Link between elbow and wrist of a palletizing robot. x runs from elbow to wrist, y toward the elbow motor.

- Elbow, x 0: reducer case, 124 mm body, against y −63, sixteen M6 on a 135 circle; an O-ring on the body, at y −56, seals in the forearm. Motor adapter, 148 mm, against y −50, four M5 on 138; it is centred by the case.
- Wrist, x 625: a 20 mm axle with shoulders at y ±36, kept from turning, between cheeks 78 apart.
- Two stop buffers, 30 × 20 with M8 studs, at radius 102 and y −77. Their free faces stand 146° and 194° from the wrist's direction, counted over the top. 17 kN each.
- Lower arm: its hub, 170 mm, turns beside the elbow from y −64 on toward −y. Two lugs on it, out to radius 116, meet the buffers.
- M8×1 switch at x 583, facing +y.
- Leads run inside and are fitted from +y. Two plates, 118 × 48 mm with four M4 each on 106 × 36, carry their fittings at x 161 and 445.
- Zero plate at x 89, two M3; M10 lifting eye over the elbow.
- Elbow torque 412 N m peak. Its weight loads two drives.
- Bores over 95 mm are only milled. 300 a year.

Light, hollow and full of bosses at 300 a year: that is a cored sand casting in A356.

The beam tapers from 156 mm deep at the elbow to about 50 at the wrist, with 5.5 mm walls. Peak torque gives about 5 MPa at x 120 and 4 at x 445, so the taper follows the load.

Two windows of 88 × 36 mm in the +y side let the fitter reach the leads. They also carry the core in the mould.

The elbow flange is 13 mm thick between its two faces. Its bore is milled to 124.08 mm. It seals on the case's O-ring and otherwise only guides, since the case itself centres the motor. A tab behind the elbow carries both buffers, and its foot spreads along the hub to take the 17 kN.

The tip is 72 mm wide, which leaves 3 mm to each cheek. An M8 set screw from below holds the axle.

The lifting boss is 28 mm across, because the collar of an M10 eye bolt is 25: that leaves 1.5 mm all round, where a boss of 20 would let the collar overhang by 2.5.

CAD program (build123d, mm):

```python
"""Forearm."""

import functools
import math
from typing import NamedTuple
from build123d import *

def polar(radius, angle, about=(0, 0)):
    return (about[0] + radius * math.cos(math.radians(angle)), about[1] + radius * math.sin(math.radians(angle)))


def ring(circle, count, start=0, about=(0, 0)):
    return [polar(circle / 2, start + 360 * k / count, about) for k in range(count)]


def corners(a, b, about=(0, 0)):
    return [(about[0] + i * a / 2, about[1] + j * b / 2) for i, j in ((1, 1), (-1, 1), (-1, -1), (1, -1))]


FOREARM_LENGTH = 625
DROOP = 3  # the forearm stands so far below level
JOINT_Y = -63
J2_RANGE = (-40, 77)
J3_RANGE = (-52, 78)
DRAFT = 1.1
STOCK = 3
LEAD = 0.5
GUIDE = 0.08  # a milled seat that only guides a reducer is so much over size (F8); screws hold it, and no gear's centre depends on it
DRILL_POINT = 140
REAM_STOCK, REAM_ROOM = 0.25, 1  # the drill is so much smaller than the reamer, and goes so much deeper
PITCH = {3: 0.5, 4: 0.7, 5: 0.8, 6: 1, 8: 1.25, 10: 1.5, 12: 1.75, 14: 2, 16: 2}
SEAL_LEAD = (1.15, 2)  # 30 degrees, wide and deep, wherever an O-ring enters a bore


class Reducer(NamedTuple):
    flange: float
    body: float
    flange_from: float  # heights above the output face
    flange_to: float
    length: float
    carrier: float
    bore: float
    case_holes: list
    case_screw: int
    output_holes: list
    output_screw: int
    output_thread: float
    cranks: list
    dowel: tuple
    pinion: float  # the input's pitch circle
    ratio: float


def two_rows(middle, outer, rise):
    return [(s * x, z) for s in (1, -1) for x, z in ((outer, rise), (middle, 0), (outer, -rise))]


J3_REDUCER = Reducer(145, 124, 20, 40, 65, 98, 32, ring(135, 16, 11.25), 6, two_rows(36, 33, 22), 10, 17, ring(56, 2, 90), (-23, -36), 20, 121)
J2_STOPS, J3_STOPS = ((low - 1, high + 1) for low, high in (J2_RANGE, J3_RANGE))
BUFFER_HEIGHT = 20
BUFFER_STUD = 8
BUFFER_STUD_LENGTH = 12
J3_BUFFER_AT, ELBOW_TAB, ELBOW_TAB_Y, ELBOW_TAB_SPREAD = (102, -77), (89, 118), (-90, -58, -10), 44  # the forearm's tab reaches over the lower arm's hub: its radii; its end, and where it tapers
SWITCH = 8
SWITCH_RADIUS = 42
SWITCH_BOSS_Y = 37
ZERO_PAD = (18, 36)
ZERO_PLATE = (13, 25)
ZERO_HOLES = 16
J3_ZERO_X = 89
ELBOW_HUB = 170
FOREARM_ROWS = [(20, 78, -58, 38), (120, 62, -46, 38), (220, 53, -43, 38), (320, 45, -40.5, 37), (420, 38, -38, 36), (520, 31, -36, 35), (620, 25, -34, 34)]  # x, half depth, both sides
FOREARM_EDGE, FOREARM_BLEND, FOREARM_WALL, FOREARM_FAR, FOREARM_WELL = 11, 4, 5.5, 42, 152
TIP = 54
TIP_WIDTH = 72
AXLE = 20
J3_ADAPTER_Y = -50
J3_ADAPTER_SCREWS = ring(138, 4)
J3_ADAPTER = 148
LIFT_BOSS, CLIP_BOSSES = (30, 95, 28), [(165, 61), (350, 46), (530, 33)]  # the lifting boss seats the 25 mm collar of an M10 eye bolt
WINDOWS, WINDOW, WINDOW_PAD, WINDOW_Y = [(161, 0), (445, 0)], (88, 36), (120, 50), 40
WINDOW_SCREWS = corners(106, 36)
WAYS = {"+X": (1, 0, 0), "-X": (-1, 0, 0), "+Y": (0, 1, 0), "-Y": (0, -1, 0), "+Z": (0, 0, 1), "-Z": (0, 0, -1)}


class Cut(NamedTuple):
    """A machined feature. It opens toward way; its mouth lies at level on that axis, at the points given on the other two."""

    kind: str  # face, pad, bore, seat, lead, seal_seat, honed_seat, seal_lead, groove, drill, counterbore, ream, tap, sink or tick
    name: str
    way: str
    level: float
    points: list
    size: object  # a diameter; a pad's width and height
    depth: float = 0
    over: float = 0  # metal that stands above the mouth
    cored: float = 0  # the opening that is there already
    through: bool = False
    pitch: float = 0
    turn: float = 0  # all this is turned about Y, from +x toward +z,
    about: tuple = (0, 0)  # and its origin then set at this x and z


LEADS = {"seat": (LEAD, LEAD), "lead": (LEAD, LEAD), "seal_seat": SEAL_LEAD, "honed_seat": SEAL_LEAD, "seal_lead": SEAL_LEAD}


def spot(way, level, point):
    a, b = point
    return {"X": (level, a, b), "Y": (a, level, b), "Z": (a, b, level)}[way[1]]


def places(way, level, points):
    """A location at each point, its z along way."""
    return [Location(Plane(spot(way, level, p), x_dir=(0, 1, 0) if way[1] == "X" else (1, 0, 0), z_dir=WAYS[way])) for p in points]


def mouths(cut):
    return [Pos(cut.about[0], 0, cut.about[1]) * Rot(0, -cut.turn, 0) * place for place in places(cut.way, cut.level, cut.points)]


def shifted(points, by, turn=0):
    c, s = polar(1, turn)
    return [(by[0] + a * c - b * s, by[1] + a * s + b * c) for a, b in points]


def core_hole(cut):
    """A tapped hole's pitch, tap drill and drilled depth."""
    pitch = cut.pitch or PITCH[cut.size]
    return pitch, round((cut.size - pitch) * 10 + 0.01) / 10, cut.depth + (0 if cut.through else 3 * pitch)


def drill_point(d):
    return d / 2 / math.tan(math.radians(DRILL_POINT / 2))


def turned(*outline):
    """The solid that an outline of (radius, z) sweeps about Z."""
    with BuildPart(mode=Mode.PRIVATE) as solid:
        revolve(Plane.XZ * outline_of(*outline), Axis.Z)
    return solid.part


def cutter(cut):
    """What one such feature takes away, with its mouth on z = 0."""
    top = cut.over + 0.01
    if cut.kind == "pad":
        with BuildPart(mode=Mode.PRIVATE) as pad:
            with BuildSketch(Plane.XY.offset(-cut.depth)):
                RectangleRounded(*cut.size, 5)
            extrude(amount=cut.depth + top)
        return pad.part
    r, end = cut.size / 2, -cut.depth
    if cut.kind == "tick":  # a V along the piece's Z, as long as its size
        return Box(cut.depth * math.sqrt(2), cut.size, cut.depth * math.sqrt(2), rotation=(0, 45, 0), mode=Mode.PRIVATE)
    if cut.kind == "tap":
        _, drill, deep = core_hole(cut)
        below = [(0, end)] if cut.through else [(drill / 2, end), (drill / 2, -deep), (0, -deep - drill_point(drill))]
        return turned((0, top), (r, top), (r, end), *below)
    if cut.kind == "sink":
        return turned((0, top), (r, top), (r, 0), (0, -r))
    if cut.kind in LEADS:
        wide, deep = LEADS[cut.kind]
        return turned((0, top), (r + wide, top), (r + wide, 0), (r, -deep), (r, min(end, -deep - LEAD)), (0, min(end, -deep - LEAD)))
    if cut.kind == "ream" and not cut.through:
        drill = round(cut.size) - REAM_STOCK
        return turned((0, top), (r, top), (r, end), (drill / 2, end), (drill / 2, end - REAM_ROOM), (0, end - REAM_ROOM - drill_point(drill)))
    pointed = cut.kind == "drill" and not cut.through
    return turned((0, top), (r, top), (r, end), (0, end - pointed * drill_point(cut.size)))


def machine(cuts):
    """Cuts the features into the part that is being built."""
    for cut in cuts:
        tool = cutter(cut)
        with Locations(*mouths(cut)):
            add(tool, mode=Mode.SUBTRACT)


def drafted(sketch, way, start, end, angle=DRAFT):
    """A sketch, drawn on the other two axes, extruded along an axis from start to end, and narrowing by the draft as it goes."""
    solids = []
    for face in sketch.faces():
        face = face if face.normal_at().Z > 0 else -face
        solid = Solid.extrude_taper(face, (0, 0, abs(end - start)), angle) if angle else Solid.extrude(face, (0, 0, abs(end - start)))
        plane = {"X": Plane.YZ, "Y": Plane.XZ, "Z": Plane.XY}[way]
        if (end > start) == (way == "Y"):
            solid = solid.mirror(Plane.XY)
        solids.append(solid.moved(Location(spot("+" + way, start, (0, 0))) * plane.location))
    return solids


def discs(diameter, *points):
    with BuildSketch(mode=Mode.PRIVATE) as sketch:
        with Locations(*(points or [(0, 0)])):
            Circle(diameter / 2)
    return sketch.sketch


def oblongs(width, height, radius, *points):
    with BuildSketch(mode=Mode.PRIVATE) as sketch:
        with Locations(*(points or [(0, 0)])):
            RectangleRounded(width, height, radius)
    return sketch.sketch


def outline_of(*points):
    """A polygon; a third number rounds that corner."""
    with BuildSketch(mode=Mode.PRIVATE) as sketch:
        Polygon(*[corner[:2] for corner in points], align=None)
        for *corner, radius in [corner for corner in points if len(corner) == 3]:
            fillet(sketch.vertices().sort_by_distance(tuple(corner))[0], radius)
    return sketch.sketch


def zero_pad(x, y, z, way):
    """The pad of a zero plate, which begins at y and runs on in the way +1 or -1; the cutter's flank machines it."""
    long = ZERO_PLATE[0] + 1
    return [
        Cut("pad", "zero pad", "-Y" if way > 0 else "+Y", y + way * long, [(x + 6, z)], (12, ZERO_PAD[1] + 14), over=long + STOCK),
        Cut("tap", "zero plate screws", "+X", x, zero_screws(y, way, z), 3, 6),
    ]


def zero_screws(y, way, z):
    return [(y + way * (ZERO_PLATE[0] + 1) / 2, z + s * ZERO_HOLES / 2) for s in (1, -1)]


TIP_AT = (FOREARM_LENGTH, 0)
SWITCH_AT = (FOREARM_LENGTH - SWITCH_RADIUS, 0)
J3_LUGS = [(lug - stop + DROOP, side) for lug, stop, side in zip((90, 270), J3_STOPS, (1, -1))]  # where the lower arm's lug stands at each stop, and on which side of it the tab


def elbow_tab_outline(foot=False):
    """Between the seats of its two buffers; its foot spreads along the hub."""
    root, tip = ELBOW_HUB / 2 - 10, ELBOW_TAB[1]
    down, up = (shifted([(root, side * (BUFFER_HEIGHT - foot * ELBOW_TAB_SPREAD)), (tip, side * BUFFER_HEIGHT)], (0, 0), angle) for angle, side in J3_LUGS)
    return outline_of(down[0], (*down[1], 2), (*up[1], 2), up[0], *[(0, 0)] * foot)


def elbow_tab():
    """It carries J3's two buffers"""
    (inner, outer), (end, corner, foot), stock = ELBOW_TAB, ELBOW_TAB_Y, JOINT_Y - STOCK
    with BuildPart(mode=Mode.PRIVATE) as tab:
        add(drafted(elbow_tab_outline(), "Y", foot, end, 0) + drafted(elbow_tab_outline(True), "Y", foot, JOINT_Y + 2, 0))
        add(Rot(-90, 0, 0) * turned((inner, end), (outer + 4, end), (outer + 4, corner), (ELBOW_HUB / 2 - 2, foot), (0, foot), (0, stock), (inner, stock)), mode=Mode.INTERSECT)
    return tab.part


def forearm_beam(wall):
    """The tapered beam; with a wall, the room in it."""
    with BuildPart(mode=Mode.PRIVATE) as solid:
        for x, half, near, far in FOREARM_ROWS:
            half, near, far, slope = half - wall, near + wall, far - wall, math.tan(math.radians(2))
            with BuildSketch(Plane.YZ.offset(x)) as section:
                Polygon((0, -half), (far, -half + far * slope), (far, half - far * slope), (0, half), (near, half + near * slope), (near, -half - near * slope), align=None)
                fillet([v for v in section.vertices() if abs(v.X) > 1], FOREARM_EDGE - wall)
        loft()
    return solid.part


@functools.cache
def forearm_body():
    with BuildPart() as body:
        add(drafted(discs(ELBOW_HUB + 2), "Y", 0, JOINT_Y - STOCK) + drafted(discs(ELBOW_HUB + 2), "Y", 0, FOREARM_FAR))
        add(forearm_beam(0))
        fillet([e for e in body.edges(Select.NEW) if e.center().Y < FOREARM_ROWS[0][3] - FOREARM_EDGE], FOREARM_BLEND)
        for side in (1, -1):
            add(drafted(discs(TIP + 1, TIP_AT), "Y", 0, side * (TIP_WIDTH / 2 + 2)))
        add(elbow_tab())
        add(drafted(discs(2 * SWITCH + 2, SWITCH_AT), "Y", SWITCH_BOSS_Y - 6, SWITCH_BOSS_Y + 2, 5))
        add(drafted(oblongs(*WINDOW_PAD, 8, *WINDOWS), "Y", 26, WINDOW_Y + 2, 2))
        with Locations((LIFT_BOSS[0], 0, LIFT_BOSS[1])):
            add(turned((0, -25), (LIFT_BOSS[2] / 2 + 12, -25), (LIFT_BOSS[2] / 2 + 1.5, -9, 8), (LIFT_BOSS[2] / 2, 2), (0, 2)))
        for x, top in CLIP_BOSSES:
            add(drafted(discs(20, (x, 0)), "Z", top - 6, top, 30))
        add(drafted(oblongs(ZERO_PAD[0] + 2, ZERO_PAD[1], 3, (JOINT_Y + (ZERO_PAD[0] - 2) / 2, 0)), "X", J3_ZERO_X - 12, J3_ZERO_X + 2, 0))
    return body.part


@functools.cache
def forearm_room():
    with BuildPart() as room:
        add(forearm_beam(FOREARM_WALL))
        add(drafted(discs(ELBOW_HUB), "Y", 2 * JOINT_Y, -2 * JOINT_Y, 0) + drafted(discs(TIP + 10, TIP_AT), "Y", JOINT_Y, -JOINT_Y, 0), mode=Mode.SUBTRACT)
        add(drafted(oblongs(WINDOW_PAD[0] - 2, WINDOW_PAD[1] - 2, 7, *WINDOWS), "Y", WINDOW_Y - 12, WINDOW_Y, 0), mode=Mode.SUBTRACT)
        add(drafted(oblongs(*WINDOW, 12, *WINDOWS), "Y", 0, WINDOW_Y + 20, 0))
    return room.part


@functools.cache
def forearm_well():
    """The reducer's seat and the motor's well."""
    bore = J3_REDUCER.body / 2 - STOCK
    return Rot(-90, 0, 0) * turned((0, JOINT_Y - 20), (bore, JOINT_Y - 20), (bore, J3_ADAPTER_Y + STOCK), (FOREARM_WELL / 2, J3_ADAPTER_Y + STOCK), (FOREARM_WELL / 2 + 2, FOREARM_FAR + 20), (0, FOREARM_FAR + 20))


FOREARM_CUTS = [
    Cut("face", "adapter face", "+Y", J3_ADAPTER_Y, [(0, 0)], J3_ADAPTER + 3, over=STOCK, cored=J3_REDUCER.body - 2 * STOCK),
    *[Cut("face", "tip face", way, side * TIP_WIDTH / 2, [TIP_AT], TIP + 4, over=2) for way, side in (("+Y", 1), ("-Y", -1))],
    Cut("pad", "window faces", "+Y", WINDOW_Y, WINDOWS, (WINDOW_PAD[0] + 8, WINDOW_PAD[1] + 8), over=2),
    Cut("face", "level switch boss", "+Y", SWITCH_BOSS_Y, [SWITCH_AT], 2 * SWITCH + 4, over=2),
    Cut("tap", "level switch", "+Y", SWITCH_BOSS_Y, [SWITCH_AT], SWITCH, 10, through=True, pitch=1),
    Cut("tap", "window screws", "+Y", WINDOW_Y, [p for at in WINDOWS for p in shifted(WINDOW_SCREWS, at)], 4, 8),
    Cut("face", "J3 reducer face", "-Y", JOINT_Y, [(0, 0)], 2 * ELBOW_TAB[0] - 2, over=STOCK, cored=J3_REDUCER.body - 2 * STOCK),
    Cut("pad", "zero pad's side", "-Y", JOINT_Y, [(J3_ZERO_X, 0)], (24, ZERO_PAD[1] + 14), over=STOCK),
    Cut("seal_seat", "J3 reducer seat", "-Y", JOINT_Y, [(0, 0)], J3_REDUCER.body + GUIDE, J3_ADAPTER_Y - JOINT_Y, cored=J3_REDUCER.body - 2 * STOCK, through=True),
    Cut("seat", "wrist axle", "-Y", -TIP_WIDTH / 2, [TIP_AT], AXLE, TIP_WIDTH, through=True),
    Cut("tap", "J3 case screws", "-Y", JOINT_Y, J3_REDUCER.case_holes, 6, J3_ADAPTER_Y - JOINT_Y, through=True),
    Cut("tap", "adapter screws", "-Y", JOINT_Y, J3_ADAPTER_SCREWS, 5, J3_ADAPTER_Y - JOINT_Y, through=True),
    Cut("face", "lifting boss", "+Z", LIFT_BOSS[1], [(LIFT_BOSS[0], 0)], LIFT_BOSS[2] + 10, over=STOCK),
    Cut("tap", "lifting eye", "+Z", LIFT_BOSS[1], [(LIFT_BOSS[0], 0)], 10, 27, through=True),
    Cut("tap", "axle set screw", "-Z", -TIP / 2, [(FOREARM_LENGTH, 0)], 8, (TIP - AXLE) / 2 + 2, over=1, through=True),
    *zero_pad(J3_ZERO_X, JOINT_Y, 0, 1),
]
J3_BUFFER_CUTS = [Cut("tap", "buffer", "-Z" if side > 0 else "+Z", side * BUFFER_HEIGHT, [J3_BUFFER_AT], BUFFER_STUD, BUFFER_STUD_LENGTH + 1, turn=angle) for angle, side in J3_LUGS]

with BuildPart() as forearm:
    add(forearm_body())
    add([forearm_room(), forearm_well()], mode=Mode.SUBTRACT)
    machine(FOREARM_CUTS + J3_BUFFER_CUTS)

result = forearm.part
```
